- A fixed window beside the doors of a balancing machine's guard.
- Clear opening between aluminium profiles: 108 mm wide, 1,150 mm high.
- The profiles have a slot all round, 8.2 mm wide and 12.25 mm deep. A rubber gasket lines it and needs about 1 mm on each face of the pane.
- It slides down between two upright slots before the top member goes on.
- Must stop a loose 0.1 kg piece thrown off a rotor at 10 m/s, without splinters.
- The operator looks through it.
- Indoors, temperature swings of 30 K, dry metal chips.
- 24 a year.

The thrown piece brings 0.5 × 0.1 × 10² = 5 J. Glass or acrylic may splinter under such a blow; polycarbonate dents and stays whole, and it is clear enough to watch the work.

I take 6 mm, the thickest sheet that leaves the gasket its 1 mm on each face.

The pane reaches 9 mm into the slot on every side, so it measures 126 × 1,168 mm. A shallow bite could spring out when the pane bows under a blow. A full one would leave no room to grow: over 30 K the height changes by 1,168 × 30 × 0.00007 = 2.5 mm, and 3.25 mm of soft rubber lies behind each end.

It is a plain rectangle with no holes, where cracks could start, and is routed from sheet on a vacuum table. The gasket hides the edges, so they need no polishing.

CAD program (OpenSCAD, mm):

```openscad
// Sidelight pane.

$fn = 96;

DECK = 820;  // top of the deck above the floor
TOP = 2170;

P = 40;  // profile grid
SILL = DECK + P;  // top of the sills
HEAD = TOP - P;  // underside of the top rails
POST_H = HEAD - SILL;
HINGE_POST_Y = 168;
HEADER_H = 3 * P;
SIDELIGHT_W = HINGE_POST_Y - 1.5 * P;
SIDELIGHT_H = POST_H - HEADER_H;
PANE_T = 6;
PANE_BITE = 9;

module pane(w, h) {
    cube([w + 2 * PANE_BITE, h + 2 * PANE_BITE, PANE_T], center = true);
}

pane(SIDELIGHT_W, SIDELIGHT_H);
```
